An air-driven chemical pump needs the sliding part of its air valve, which feeds one of two chambers, exhausts the other and must never stay in the middle. It shifts 6 mm in a fixed sleeve whose bore, measured forward from the rear stop, is 16 mm wide to 70 mm and 22 mm wide to the front stop at 88 mm; rings of four 5 mm holes lie at 16 (supply), 28 (chamber), 40 (exhaust), 52 (chamber) and 64 mm (supply), and a 1.2 mm supply hole at 76 mm must feed the front end once the part is at the rear. Air is dry, at 4.1 bar; signal air comes to the front end and bleeds away when unfed, the rear end is open to the room, slit PTFE rings 16 x 15 x 1.9 and 22 x 20 x 1.9 mm over 1.5 mm O-rings seal, and 500 a year must run at 306 cycles a minute, up to 100 °C, and come out forward.

To leave the middle unaided, the spool has a 22 mm piston in front of 16 mm lands. Supply behind the piston always pushes it forward with 0.41 x π/4 x (22² - 16²) = 73 N. Signal air on the whole piston pushes it back with a net 0.41 x π/4 x 16² = 82 N, and when that bleeds away it runs forward.

It is turned from PEEK, which slides dry. At 100 °C the lands grow about 16 x 80 x 0.00005 = 0.06 mm, less than their 0.08 mm of play.

Two lands 5 mm wide just cover the chamber holes at mid-shift and open them by 3 mm at either end. The 8 mm neck leaves 151 mm² for air, against 79 mm² in four holes. A length of 82 mm gives the 6 mm shift.

Rings seal the piston and the tail. The piston's front land is only 21.2 mm wide, so air from the 1.2 mm hole passes it. An M4 thread in the front end takes a screw that draws the spool out.

The model, in build123d:

```python
"""Spool. It fits one way round only, and is drawn out by an M4 screw.

Z rises to the rear. At mid-shift the exhaust holes lie at z = 0 and the rear stop at z = 40.
"""

from build123d import *

M4 = (4, 0.7)
TAP_PAST = 2.5
SPOOL_D = 16
SPOOL_NECK = 8
SPOOL_PLAY = 0.08
SHIFT = 6
SLEEVE_FRONT = -53
SLEEVE_REAR = 40
PORT_PITCH = 12
PISTON_D = 22
PISTON_AT = -36.5
LAND_W, END_LAND_AT, END_LAND_W, PULL_L = 5, 31.5, 6, 8
RING_GROOVE = 2
RING_DEPTH = 1.25
SLIPPER_T = 0.5
PISTON_RING_T = 1
SPIGOT_L = 5
CENTRE_D = 2.9
CENTRE_H = 2.5


def turned(*corners):
    """A round piece about Z from the corners (diameter, z) or (diameter, z, fillet) of its section."""
    with BuildPart() as piece:
        with BuildSketch(Plane.XZ) as half:
            Polygon(*[(c[0] / 2, c[1]) for c in corners], align=None)
            for d, z, r in (c for c in corners if len(c) == 3):
                fillet(half.vertices().sort_by_distance((d / 2, z, 0))[0], r)
        revolve(axis=Axis.Z)
    return piece.part


def band(d, to, middle, width):
    """Corners of a groove or land that steps from diameter d to another and back, z rising."""
    return [(d, middle - width / 2), (to, middle - width / 2), (to, middle + width / 2), (d, middle + width / 2)]


d, rear, front = SPOOL_D - SPOOL_PLAY, SLEEVE_REAR - SHIFT / 2, SLEEVE_FRONT + SPIGOT_L + SHIFT / 2

def ringed(z, fore, aft, root):
    return [*band(SPOOL_NECK, fore, z, END_LAND_W)[:2], *band(fore, root, z, RING_GROOVE)[:2],
            *band(aft, root, z, RING_GROOVE)[2:], *band(SPOOL_NECK, aft, z, END_LAND_W)[2:]]

piston = ringed(PISTON_AT, PISTON_D - 0.8, PISTON_D - 0.2, PISTON_D - 2 * (PISTON_RING_T + RING_DEPTH))  # air from the 1.2 mm hole passes its front land
tail = ringed(END_LAND_AT, d, d, SPOOL_D - 2 * (SLIPPER_T + RING_DEPTH))
with BuildPart() as spool:
    add(turned((0, front), (SPOOL_NECK, front), *piston, *band(SPOOL_NECK, d, -PORT_PITCH, LAND_W),
               *band(SPOOL_NECK, d, PORT_PITCH, LAND_W), *tail, (SPOOL_NECK, rear), (CENTRE_D, rear), (0, rear - CENTRE_H)))
    with Locations(Location((0, 0, front), (180, 0, 0))):
        Hole(M4[0] / 2, PULL_L)
        Hole((M4[0] - M4[1]) / 2, PULL_L + TAP_PAST)

result = spool.part
```
